A 2.5 kg battery pack, 140 mm square, has to keep its place on a robot's floor during stops and on 30% slopes, with its protection board beside it. From the floor's middle, with y to the rear, M4 studs stand 10 mm proud at x ±82, y ±13, and they also hold a 44 mm wide strap that comes over the pack along x with feet out to x ±90. The board, 64 x 38 mm, hangs upright behind the pack on M3 points at x −56 and 0, heights 19 and 49; other parts begin at y ±85 on the floor. It is dry inside the hull, and 25 are needed a year.

The strap holds the pack down and sideways, so this piece has to stop it along the robot and carry the board. A folded U does both: 1.5 mm 5052, laser-cut with two bends, its walls 141 mm apart inside for the 140 mm pack.

The front wall needs to stop the pack's foot only and is 16 mm high. The rear one rises to 57 mm, because the board's upper screws are at 49; it has four 4.2 mm holes for pressed-in standoffs. Two tabs, 44 mm wide, reach out to x ±90 under the strap's feet, so the same four studs clamp both.

The robot's floor lies right under this one and backs it, so two windows of 40 x 100 mm take out about 32 g and leave a strip between them.

The model, in CadQuery:

```python
"""Battery tray. Floor with a low front wall, and a high back wall for the protection board.
z = 0 is the ground; the robot's floor, on which the tray lies, is at z = 67."""

import cadquery as cq

SIDES = (1, -1)
CLEAR = {2.2: 2.5, 3: 3.4, 4: 4.5}
STANDOFF_HOLE = 4.2
HULL_T = 2
BELLY = 65
FLOOR = BELLY + HULL_T
THIN_T = 1.5
HOLDER_W = 140
PACK_ROOM, STRAP_W, STRAP_FOOT = HOLDER_W / 2 + 0.5, 44, 90
BATTERY_STUDS = [(i * 82, j * 13) for i in SIDES for j in SIDES]
BACK_WALL_Y = PACK_ROOM + THIN_T
BACK_WALL_TOP = 124
BMS_AT = (-28, 101)
BMS_HOLES = [(i * 28, j * 15) for i in SIDES for j in SIDES]


def slab(w, h, z0, z1, at=((0, 0),), r=0):
    """Upright blocks from z0 to z1 at each (x, y), with corner radius r."""
    blocks = cq.Workplane("XY", origin=(0, 0, z0)).pushPoints(at).rect(w, h).extrude(z1 - z0)
    return blocks.edges("|Z").fillet(r) if r else blocks


# front wall, floor and back wall in one bent section
bend = 2 * THIN_T
tray = (
    cq.Workplane("YZ")
    .moveTo(-BACK_WALL_Y, FLOOR + 16)
    .lineTo(-BACK_WALL_Y, FLOOR + bend)
    .tangentArcPoint((bend, -bend))
    .lineTo(BACK_WALL_Y - bend, FLOOR)
    .tangentArcPoint((bend, bend))
    .lineTo(BACK_WALL_Y, BACK_WALL_TOP)
    .lineTo(PACK_ROOM, BACK_WALL_TOP)
    .lineTo(PACK_ROOM, FLOOR + bend)
    .tangentArcPoint((-THIN_T, -THIN_T))
    .lineTo(-BACK_WALL_Y + bend, FLOOR + THIN_T)
    .tangentArcPoint((-THIN_T, THIN_T))
    .lineTo(-PACK_ROOM, FLOOR + 16)
    .close()
    .extrude(HOLDER_W / 2, both=True)
)

tray = tray.union(slab(2 * STRAP_FOOT, STRAP_W, FLOOR, FLOOR + THIN_T, r=3))
tray = tray.cut(slab(40, 100, FLOOR, FLOOR + THIN_T, [(s * 28, 0) for s in SIDES], r=8))

stud_holes = (
    cq.Workplane("XY", origin=(0, 0, FLOOR))
    .pushPoints(BATTERY_STUDS)
    .circle(CLEAR[4] / 2)
    .extrude(THIN_T)
)
standoff_holes = (
    cq.Workplane("XZ", origin=(0, BACK_WALL_Y, 0))
    .center(*BMS_AT)
    .pushPoints(BMS_HOLES)
    .circle(STANDOFF_HOLE / 2)
    .extrude(THIN_T)
)

result = tray.cut(stud_holes).cut(standoff_holes)
```
